- Closes the gap between a hood's window frame and the feeders below, against fingers and draughts.
- Datum: the bay's left wall face (x) and the frame's lower edge (z, up).
- The frame's flat steel rail runs from x 2 to 572 and is 132 mm high, with its lower left corner cut off, 26 mm along and 24 up; the strip goes on its inner side. A window pane sits on the same side from z 125 upward.
- The left wall's top lies at z -21. This wall is the inner side of a hollow post, whose outer side stands at x -102 to -100 and reaches up to z 120; the strip swings over both. The bay's right side is at x 578.
- The hood swings up about an axis across the machine at x 575, z 530, so the strip's lower left corner moves outward over the wall as it rises.
- Feeders may stand a little proud and touch it; neither may be damaged.
- Two per machine, 600 a year.

Something that feeders may touch has to give way, so the strip is rubber: 4 mm EPDM, stiff enough to hang straight over a 20 mm drop and soft enough to bend aside. EPDM also ages well in air.

It is 570 mm long and 56 high. Of that, 36 mm is glued to the frame and 20 hangs below, ending 1 mm above the wall's top. At the left end the frame's cut corner leaves 12 mm to glue, which grows to the full 36 within 26 mm.

The swing decides the lower left corner. It starts 2 mm from the wall's face and moves out about as fast as it rises. A square corner would cross the wall's edge only 3 mm above it, and would then strike the post's outer side about 9 mm below its top. With 12 mm cut off at 45°, the strip swings within 786 mm of the hinge's axis. The wall's edge lies 796 mm from that axis and the top of the post's outer side 790, so the strip passes the first about 10 mm clear and the second just under 4 mm clear.

The shape is flat with one thickness, so a steel-rule die cuts it from sheet in one stroke.

The model, in build123d:

```python
"""Apron strip."""

import math
from functools import cache
from build123d import *

X, Y, Z = Vector(1, 0, 0), Vector(0, 1, 0), Vector(0, 0, 1)


def corner_arc(before, corner, after):
    """Start, middle and end of the arc that rounds a corner (u, v, radius)."""
    a, b, c = (Vector(*p[:2]) for p in (before, corner, after))
    back, on = (a - b).normalized(), (c - b).normalized()
    half = math.radians(back.get_angle(on)) / 2
    reach = corner[2] / math.tan(half)
    return b + back * reach, b + (back + on).normalized() * (corner[2] / math.sin(half) - corner[2]), b + on * reach


def outline(points):
    """A flat face through corners (u, v), or (u, v, radius) where they are rounded."""
    corners = [corner_arc(points[k - 1], p, points[(k + 1) % len(points)]) if len(p) > 2 and p[2] else (Vector(*p[:2]),) for k, p in enumerate(points)]
    edges = []
    for here, following in zip(corners, corners[1:] + corners[:1]):
        if len(here) == 3:
            edges.append(Edge.make_three_point_arc(*here))
        if (following[0] - here[-1]).length > 1e-6:
            edges.append(Edge.make_line(here[-1], following[0]))
    return Face(Wire(edges))


def prism(axis, span, *outlines, mode=Mode.ADD, taper=0):
    """Sketches on (y, z), (x, z) or (x, y), extruded along the axis from span[0] to span[1]."""
    way, plane = {"x": (X, Plane.YZ), "y": (Y, Plane.XZ), "z": (Z, Plane.XY)}[axis]
    faces = [Pos(way * span[0]) * (plane * outline(points)) for points in outlines]
    way = way * math.copysign(1, span[1] - span[0])
    extrude([face if face.normal_at().dot(way) > 0 else -face for face in faces], amount=abs(span[1] - span[0]), taper=taper, mode=mode)


PIECES = {}


def piece(name, **entry):
    def listed(make):
        PIECES[name] = {key: value for key, value in entry.items() if value}
        make = cache(make)
        make.name = name
        return make

    return listed


def made(name, material, finish, **more):
    return piece(name, folder=name.lower().replace(" ", "_"), material=material, finish=finish, **more)


BAY_LEFT = -470
SKIN = 2
SEAL = 4
WINDOW_Y = -1082
HOOD_EDGE = 102
STRIP_Z, APRON_LOW = (951, 1083), 931


@made("Apron strip", "rubber EPDM", "black rubber")
def make_apron_strip():
    """It closes the gap over the feeders. Drawn where it sits in the machine: the brief's datum lies at x -470, z 951, and +Y points inward."""
    left, top = BAY_LEFT + 2, STRIP_Z[0] + 36
    with BuildPart() as part:
        prism("y", (WINDOW_Y + SKIN, WINDOW_Y + SKIN + SEAL), [(left, top), (left, APRON_LOW + 12), (left + 12, APRON_LOW), (HOOD_EDGE, APRON_LOW), (HOOD_EDGE, top)])
    return part.part


result = make_apron_strip()
```
